Leads cross a walking machine's right hip joint close to its axis, and they need a cover that swings with the thigh, from 30° back to 113° forward. Zero is the hip axis, at the outer face and on the centre line of the thigh bar.

The leads stand out to 52 mm from that face, up to 24 mm behind the axis. A cover on the arm above, which doesn't swing with the thigh, has its nearest corner 126 mm above the axis and 20 mm ahead of it. At 215 mm below the axis, the skin must meet a lower cover at about (34, −62), (53, −45), (67, 35) and (54, 49) mm, counted outward and back.

The bar offers M3 threads 160 and 182 mm down, both 22 mm forward, and a 4.5 mm hole, 5 mm deep, 200 mm down and 22 mm back. Knocks only; three a year.

The cover climbs from the front of the thigh, outward and back over the hip, in one long twisted band. Printing gives that shape without tools, so it is PETG with a 2.5 mm wall, open toward the leg.

It starts at the joint to the lower cover and ends 108 mm above the axis. There it narrows to a tip, whose far corner is 127 mm from the axis; at 30° back that corner is still behind the arm cover's nearest one.

The fixings are all at the lower end. A block, 16 mm thick and 38 mm high, takes two M3 screws from outside, at the bar's threads 160 and 182 mm down. Behind it, a 10 mm post ends in a 4.2 mm peg, 4 mm long, that enters the bar's plain hole and steadies the cover's back edge. The price is a free upper end, almost 270 mm above the upper screw, that will give when pushed.

One screw in a 10 mm post, 182 mm down, is too weak for knocks. Only 10 N inward at the tip bends such a hollow post to 10 × 290 / 82 = 35 MPa, and printed PETG breaks at 30 to 50 MPa. Forward, the same push loads the peg, 48 mm from that screw, with 10 × 290 / 48 = 60 N, which bends its 63 mm long post to 60 × 63 / 98 = 39 MPa.

Hence the block and the second screw. The inward push bends the block to only 10 × 290 / 3430 = 0.8 MPa, and pulls the lower screw with 10 × 268 / 22 = 122 N. The forward one loads each screw crosswise with about 10 × 279 / 22 = 127 N, which presses on the 3 mm of PETG under its head with 127 / (3 × 3) = 14 MPa. If the screws slip in their 3.4 mm holes, the peg shifts by 53 × 0.8 / 22 = 1.9 mm at most, which bends its long post to about 3 × 2000 × 1.9 × 5 / 63² = 14 MPa. All of that is under half of what PETG bears.

The part in CadQuery (millimetres):

```python
"""Right upper blade, the cover over the hip's leads.

x = 0 is the machine's middle, and the thigh bar's outer face lies at x = -256; y runs back and z up from the hip axis.
The cover is drawn for the left leg, at +x, and mirrored at the end.
"""

import math
import cadquery as cq

WALL = 2.5  # of all covers


def cos(degrees):
    return math.cos(math.radians(degrees))


def soft_line(points, blend):
    """Edges through points, each corner blended over up to that length."""
    edges, start = [], points[0]
    for back, p, on in zip(points, points[1:], points[2:]):
        a, b = (p + (q - p) * min(0.4, blend / (q - p).Length) for q in (back, on))
        edges += [cq.Edge.makeLine(start, a), cq.Edge.makeBezier([a, p, b])]
        start = b
    return [*edges, cq.Edge.makeLine(start, points[-1])]


def more_rows(rows, count):
    """More rows (w, point, point, ...), closer toward the ends, on curves that never overshoot the given ones."""
    flat = [[v for p in row[1:] for v in p] for row in rows]
    steps = [b[0] - a[0] for a, b in zip(rows, rows[1:])]
    rates = [[(v - u) / h for u, v in zip(a, b)] for a, b, h in zip(flat, flat[1:], steps)]
    slopes = [rates[0], *([2 * p * q / (p + q) if p * q > 0 else 0 for p, q in zip(a, b)] for a, b in zip(rates, rates[1:])), rates[-1]]
    for i in range(count):
        w = rows[0][0] + sum(steps) * (1 - cos(180 * i / (count - 1))) / 2
        k = max(j for j in range(len(steps)) if (w - rows[j][0]) / steps[j] > -1e-9)
        t, h = (w - rows[k][0]) / steps[k], steps[k]
        r = [(1 + 2 * t) * (1 - t) ** 2 * a + t * (1 - t) ** 2 * h * p + t * t * (3 - 2 * t) * b + t * t * (t - 1) * h * q for a, b, p, q in zip(flat[k], flat[k + 1], slopes[k], slopes[k + 1])]
        yield w, list(zip(r[::2], r[1::2]))


def channel(rows, blend, count=26):
    """A cover of open section lofted along z. A row gives its creases anticlockwise, on the outside."""
    wires = []
    for w, line in more_rows(rows, count):
        outer = [cq.Vector(u, v, w) for u, v in line]
        ways = [(b - a).normalized() for a, b in zip(outer, outer[1:])]
        inward = [(a + b) * (1 / (1 + a.dot(b))) for a, b in zip([ways[0], *ways], [*ways, ways[-1]])]
        inner = [p + cq.Vector(-n.y, n.x, 0) * WALL for p, n in zip(outer, inward)][::-1]
        wires.append(cq.Wire.assembleEdges([
            *soft_line(outer, blend),
            cq.Edge.makeLine(outer[-1], inner[0]),
            *soft_line(inner, blend - 1),
            cq.Edge.makeLine(inner[-1], outer[0]),
        ]))
    return cq.Workplane(obj=cq.Solid.makeLoft(wires))


BLADE = ((-420, (233, -90), (256, -86), (268, -80), (272, -70)), (-375, (247, -87), (272, -77), (290, -38), (285, -22)), (-321, (262, -86), (285, -70), (303, 6), (291, 22)),
         (-227, (288, -65), (307, -48), (322, 33), (308, 47)), (-130, (298, -39), (319, -23), (331, 48), (318, 62)), (-35, (302, -9), (324, 5), (336, 68), (324, 82)),
         (20, (303, 10), (323, 22), (333, 86), (322, 100)), (75, (305, 35), (317, 42), (322, 72), (314, 81)), (108, (306, 51), (313, 54), (314, 62), (308, 67)))
COVER_SPLIT = -215  # the blade is in two halves, to fit the printer; the lower one is the lower cover
UPPER_X = (236, 256)
MEMBER_Y = 22
BLADE_SCREWS = [(-MEMBER_Y, z) for z in (-160, -182)]
BLOCK_AT, BLOCK = (UPPER_X[1], -MEMBER_Y - 8, -190), (16, 38)  # the block round the upper half's screws: its lower front corner on the bar; thickness and height
BLADE_PEG = (MEMBER_Y, -200)


def across(x):
    """The plane across x, with (y, z) as its coordinates."""
    return cq.Workplane("YZ", origin=(x, 0, 0))


skin = channel(BLADE, 9)
beyond = skin.translate((1, 0, 0))

# the block and the peg's post reach out to the wall
block = cq.Workplane(origin=BLOCK_AT).box(160, *BLOCK, centered=False).cut(beyond).solids("<X")
post = across(UPPER_X[1]).center(*BLADE_PEG).circle(10 / 2).extrude(160).cut(beyond).solids("<X")
peg = across(UPPER_X[1] - 4).center(*BLADE_PEG).circle(4.2 / 2).extrude(4)

# M3 screws from outside, their heads 3 above the foot
holes = across(UPPER_X[1]).pushPoints(BLADE_SCREWS).circle(1.7).extrude(10)
heads = across(UPPER_X[1] + 3).pushPoints(BLADE_SCREWS).circle(3.2).extrude(157)

lower_half = cq.Workplane(origin=(180, -150, -500)).box(220, 350, COVER_SPLIT + 0.15 + 500, centered=False)

part = (
    skin.union(block)
    .union(post)
    .union(peg)
    .cut(holes)
    .cut(heads)
    .cut(lower_half)
)

result = part.mirror("YZ")
```
